The tank of a spraying drone is hollow-moulded in polyethylene, with a 3.2 mm wall, and can't have a thread moulded in. Please design the neck through which it is filled.

Take the tank's flat top as zero. There is a 50 mm hole in it. The screw cap has a 66 mm thread of 3 mm pitch and seals with a flat gasket, 66 mm outside and 45 mm inside, on the neck's rim at a height of 38 mm. A strainer basket drops in from above. It is 44 mm across and 70 mm long, with a rim 50 mm across and 2 mm thick that must not hold the gasket off.

The joint to the tank has to stay tight against pesticide for years, while users bump cans against the neck. 150 a year.

Little sticks to polyethylene except polyethylene, so the neck is of HDPE too and is spin-welded to the tank. At 150 a year I turn it from bar instead of paying for a threaded mould.

A spigot, 49.7 mm across and 3 mm long, centres it in the 50 mm hole. Above it a flange, 74 mm across and 2 mm thick, gives the weld a wide ring on the tank's top.

The 66 mm thread starts at the rim and runs out in a 5 mm relief above the flange, so the tool has somewhere to stop.

The bore is 45 mm, which lets the 44 mm basket through. At the top a ledge, 50.3 mm across and 2 mm deep, takes the basket's rim flush, and the gasket seals on the neck outside it. Between the ledge and the thread's root there is still 5.75 mm of wall to take knocks from cans.

The model, in CadQuery:

```python
"""Filler neck."""

import cadquery as cq

TANK_TOP = 355
FILLER_D = 66
FILLER_PITCH = 3
FILLER_TOP = 393
FILLER_HOLE = 50
FILLER_BORE = 45
NECK_BRIM, NECK_FLANGE, NECK_SPIGOT, NECK_PLAY = 4, 2, 3, 0.3  # the necks are spin-welded on
BASKET_RIM_D = 50
BASKET_RIM_T = 2

FILLER_NECK = (FILLER_D, FILLER_PITCH, FILLER_TOP - TANK_TOP, FILLER_HOLE, FILLER_BORE, 5)


def neck(d, pitch, height, hole, bore, relief):
    """A threaded neck whose flange lies on z = 0; the thread runs out in a relief above the flange."""
    r, root, spigot = d / 2, d / 2 - 0.7 * pitch, (hole - NECK_PLAY) / 2
    profile = [
        (bore / 2, -NECK_SPIGOT),
        (spigot, -NECK_SPIGOT),
        (spigot, 0),
        (r + NECK_BRIM, 0),
        (r + NECK_BRIM, NECK_FLANGE),
        (root, NECK_FLANGE),
        (root, NECK_FLANGE + relief),
        (r, NECK_FLANGE + relief),
        (r, height - pitch / 2),
        (r - pitch / 2, height),
        (bore / 2, height),
    ]
    return cq.Workplane("XZ").polyline(profile).close().revolve(360, (0, 0), (0, 1))


filler = (
    neck(*FILLER_NECK)
    .faces(">Z")
    .workplane(origin=(0, 0, 0))
    .circle((BASKET_RIM_D + NECK_PLAY) / 2)
    .cutBlind(-BASKET_RIM_T)  # ledge for the basket
)

result = filler
```
